A toy car's axle is a plain 2 mm steel wire that turns in a 2.15 mm hole in a thin steel bracket. Something has to sit on the wire outside the bracket and stop it from sliding through, yet leave 0.3 to 0.5 mm of float. Taking the bracket's outer face as zero, the wheel's hub begins 3.8 mm out, and the piece must not reach it. A child presses it on by hand with no more than 70 N. It must then stay put under a 5 N sideways knock. We use 200,000 a year, indoors.

This is a plain moulded ring in HDPE, which stretches over the wire without cracking and slides well on steel. It is 3 mm long, so with 0.4 mm of float at the bracket it still stands 0.4 mm off the wheel. At 5 mm across it cannot follow the wire into the 2.15 mm hole.

The bore does two jobs. A very short 2.02 mm guide leads the ring on, then a 1.95 mm land, 1.8 mm long, grips. The stretch is 2.5 %, which gives about 14 MPa on 11.3 mm². At a friction of 0.25 that is roughly 40 N, within a hand's push and well over the 5 N knock even after the plastic relaxes. The real force needs a test. The outer edge is rounded by 0.4 mm.

The part in OpenSCAD (millimetres):

```openscad
// Collar. z = 0 is its face toward the bracket, 0.4 mm out from the bracket's outer face; +Z points to the wheel.

$fn = 96;

// on a plain 2 mm shaft: a guide starts each piece square, then a short land grips
press_bore = 1.95;
guide_bore = 2.02;
collar_land = 1.8;
lead_in = 0.3;
collar_d = 5;
collar_l = 3;
collar_fillet = 0.4;
eps = 0.01;

// Half section of a pressed bore. From y = 0, where the shaft enters: lead-in, guide, land.
module bore_sketch(length, land) {
    r = press_bore / 2;
    guide = guide_bore / 2;
    end = length - lead_in;
    polygon([
        [-eps, -eps],
        [guide + lead_in, -eps],
        [guide + lead_in, 0],
        [guide, lead_in],
        [guide, end - land - lead_in],
        [r, end - land],
        [r, end],
        [r + lead_in, length],
        [r + lead_in, length + eps],
        [-eps, length + eps]
    ]);
}

// Half section of the solid collar, its top outer edge rounded.
module collar_sketch() {
    hull() {
        square([collar_d / 2, collar_l - collar_fillet]);
        square([collar_d / 2 - collar_fillet, collar_l]);
        translate([collar_d / 2 - collar_fillet, collar_l - collar_fillet])
            circle(r = collar_fillet);
    }
}

module collar() {
    rotate_extrude()
        difference() {
            collar_sketch();
            bore_sketch(collar_l, collar_land);
        }
}

collar();
```
